At the rear end of a robot joint's rotor, this part carries an encoder's magnetic wheel, 16 mm bore, 30 mm outside and 2 mm thick, and preloads the rotor's bearings with 20 N at up to 2,826 rpm. Measured rearward from the shoulder at the end of the shaft's 14.99 mm journal, an M14 × 0.5 nose, its first 0.9 mm relieved to 13.3 mm across, runs to 3.1 mm, where the wheel's rear face must also lie, 0.4 mm from its sensor. The bearing's inner ring stands 1.7 mm forward of the shoulder, and a wave washer of 15.1 × 17.1 mm between it and this part gives its force at 0.45 mm height; the room is 42 mm across, dry, and 1,200 are needed a year.

One turned nut does both jobs. It tightens against the journal's shoulder, so its front rim always stops 1.25 mm forward. That leaves the washer its 0.45 mm, however hard the nut is turned.

The rim is 17.2 mm across to back the whole washer. Its 15.02 mm bore runs on the journal and centres the part, because a thread alone would let the magnetic wheel run out. The wheel sits on a 15.94 mm pilot, 2 mm long, against a flange 0.8 mm thick.

The flange is 34 mm across, so two 3.2 mm notches for a pin spanner fit in its edge, 0.4 mm outside the wheel. Bore, thread, seating face and pilot are cut in one chucking, the pilot with a grooving tool behind the flange before parting off. 7075-T6 adds little inertia and holds the fine thread, which threadlocker secures.

The part in build123d (millimetres):

```python
"""Rotor magnet holder.

z runs forward along the axis from the joint's rear face; the journal's shoulder is at z = 13.
"""

import math
from build123d import *

class Round(float):
    """A corner of a turned contour that has this radius."""


SEAM = 0.15  # chamfer at a seam
SLIP = 0.03  # clearance on the journal, added to the bore
GLUE = 0.06  # room for adhesive, on the diameter
BOARD_SEAT = 8.6
ROTOR_BEARING = (15, 21, 4)
ROTOR_BEARINGS_REAR = 14.7
JOURNAL_SLIP = 0.01
WAVE_HEIGHT = 0.45
WAVE_SEAT = ROTOR_BEARINGS_REAR - WAVE_HEIGHT
NOSE_THREAD = 14
NOSE_RELIEF = (13.3, 12.1, 13)
POLE_WHEEL = (16, 30, 2)
READER_HEIGHT = 0.9
READER_GAP = 0.4
POLE_WHEEL_Z = BOARD_SEAT + READER_HEIGHT + READER_GAP
HOLDER_D, HOLDER_FLANGE, HOLDER_NOTCH_D, HOLDER_RIM_D = 34, 0.8, 3.2, 17.2  # the pole wheel's holder is the nut of the rotor's bearings
JOURNAL_D, JOURNAL_START = ROTOR_BEARING[0] - JOURNAL_SLIP, NOSE_RELIEF[2]
HOLDER_FACE = POLE_WHEEL_Z + POLE_WHEEL[2]
HOLDER_REAR = [(POLE_WHEEL[0] - GLUE, POLE_WHEEL_Z, SEAM), (POLE_WHEEL[0] - GLUE, HOLDER_FACE), (HOLDER_D, HOLDER_FACE)]
HOLDER_FRONT = [(HOLDER_D, HOLDER_FACE + HOLDER_FLANGE), (HOLDER_RIM_D, HOLDER_FACE + HOLDER_FLANGE), (HOLDER_RIM_D, WAVE_SEAT)]
HOLDER_INSIDE = [(NOSE_THREAD, POLE_WHEEL_Z), (NOSE_THREAD, JOURNAL_START), (JOURNAL_D + SLIP, JOURNAL_START), (JOURNAL_D + SLIP, WAVE_SEAT, SEAM)]


def polar(radius, angle):
    return radius * math.cos(math.radians(angle)), radius * math.sin(math.radians(angle))


def on_circle(diameter, angles):
    return [polar(diameter / 2, a) for a in angles]


def at(points, z):
    """Places on a face that looks to the front."""
    return Locations(*[Pos(x, y, z) for x, y in points])


def section(outside, inside):
    """Half section of a turned piece."""
    corners = outside + inside[::-1]
    with BuildSketch(Plane.XZ) as half:
        Polygon(*[(d / 2, z) for d, z, *_ in corners], align=None)
        for d, z, size in (c for c in corners if len(c) == 3):
            corner = half.vertices().sort_by_distance((d / 2, z, 0))[0]
            fillet(corner, size) if isinstance(size, Round) else chamfer(corner, size)
    return half.sketch


with BuildPart() as holder:
    revolve(section(HOLDER_REAR + HOLDER_FRONT, HOLDER_INSIDE), Axis.Z)
    with at(on_circle(HOLDER_D, [0, 180]), WAVE_SEAT):  # for a pin spanner
        Hole(HOLDER_NOTCH_D / 2)

result = holder.part
```
